Cables rise through a slot at the back of a robot's turning column. A curved hood covers them from behind; this part closes the hood's near side, in the plane y = −153 mm. x is measured from the turning axis, z from the floor.

- Hood: its outer line rises at x = 585 from z = 574 to 668, bends forward through 32° on a 203 mm radius, and runs straight to (464, 920). The two parts are joined for good.
- Column boss: an M12 thread at (435, 865), under a clamping cap.
- Three cast ribs cross the plane, up to 25 mm thick: near z = 814 as far back as x = 417, near z = 699 as far as x = 295, and one above the sheet, its underside near z = 924.
- Front: a round wall of 262 mm radius about the axis, with a 36 mm fillet at its foot.
- Below: a round plate of 497 mm radius, top at z = 602; behind it a tail, flush with y = −153. A cast ledge stands on the plate from x = 260 to 460, its inner face at y = −159 and its top at z = 610.
- Hands touch the edges. Splash water, no load.
- 400 a year.

Nothing loads this cover, so flat 3 mm S235 is enough; paint, put on after welding, keeps the splash water from rusting it. It is thick enough to weld to the hood and not to drum. Laser cutting suits an outline with so many neighbours.

The back edge follows the hood's outer line, so the corner weld lies flush. Two slots, open to the front, let the sheet slide over the two lower ribs from behind; they are 28 to 29 mm high and clear the cast surfaces by about 1.5 mm or more. The upper edge passes some 4 mm under the third rib. The front edge stops at x = 216, some 3 mm from the round wall.

The lower edge stands 14 mm above the plate at x = 262 and 4 mm at the back. In front of x = 262 the corner is cut off, up to z = 645, to clear the fillet of the round wall. Beyond x = 478, where the plate's rim has curved away, it drops to z = 574 and covers the side of the tail.

One 15 mm hole takes the M12 screw, with play for the casting and the weld. Both faces' edges are brushed to a 0.3 mm bevel for the hands.

CAD program (CadQuery, mm):

```python
"""Tail cheek."""

import math
import cadquery as cq

SHEET_EDGE = 0.3
CLEAR = {3: 3.4, 4: 4.5, 5: 5.5, 6: 6.6, 8: 9, 10: 11, 12: 13.5, 16: 17.5, 24: 26}
PLATE_Z = (572, 602)
TAIL_X, TAIL_Y, TAIL_SHEET = 582, 153, 3
PIVOT_X, PIVOT_Z = 435, 865


def polar(r, angle, centre=(0, 0)):
    return centre[0] + r * math.cos(math.radians(angle)), centre[1] + r * math.sin(math.radians(angle))


def slab(points, y0, y1):
    """Extrudes a side view (x, z) from y0 to y1; a third number rounds that corner."""
    body = cq.Workplane("XZ", origin=(0, y1, 0)).polyline([p[:2] for p in points]).close().extrude(y1 - y0)
    for x, z, r in (p for p in points if len(p) > 2):
        corner = cq.selectors.NearestToPointSelector((x, (y0 + y1) / 2, z))
        body = body.edges("|Y").edges(corner).fillet(r)
    return body


HOOD_FOOT, HOOD_KNEE, HOOD_R, HOOD_ANGLE, HOOD_SLOPE = PLATE_Z[0] + 2, 668, 200, 32, 170


def hood_line(out):
    """The hood in side view, so far outside its inner face: foot, corner with its radius, and upper edge."""
    r = HOOD_R + out
    arc_end = polar(r, HOOD_ANGLE, (TAIL_X - HOOD_R, HOOD_KNEE))
    return [(TAIL_X + out, HOOD_FOOT), (TAIL_X + out, HOOD_KNEE + r * math.tan(math.radians(HOOD_ANGLE / 2)), r), polar(HOOD_SLOPE, 90 + HOOD_ANGLE, arc_end)]


CHEEK_OUTLINE = [*hood_line(TAIL_SHEET), (380, 918, 60), (290, 865, 80), (262, 829), (428, 826, 6), (428, 798, 6), (216, 801), (216, 715), (310, 712, 6), (310, 684, 6), (216, 686),
                 (216, 645), (262, 616), (470, 606), (478, 606), (478, HOOD_FOOT)]

cheek = slab(CHEEK_OUTLINE, -TAIL_Y - TAIL_SHEET, -TAIL_Y)
cheek = cheek.faces("|Y").edges().chamfer(SHEET_EDGE)

pivot_hole = (
    cq.Workplane("XZ", origin=(PIVOT_X, -TAIL_Y + 1, PIVOT_Z))
    .circle((CLEAR[12] + 1.5) / 2)
    .extrude(TAIL_SHEET + 2)
)

result = cheek.cut(pivot_hole)
```
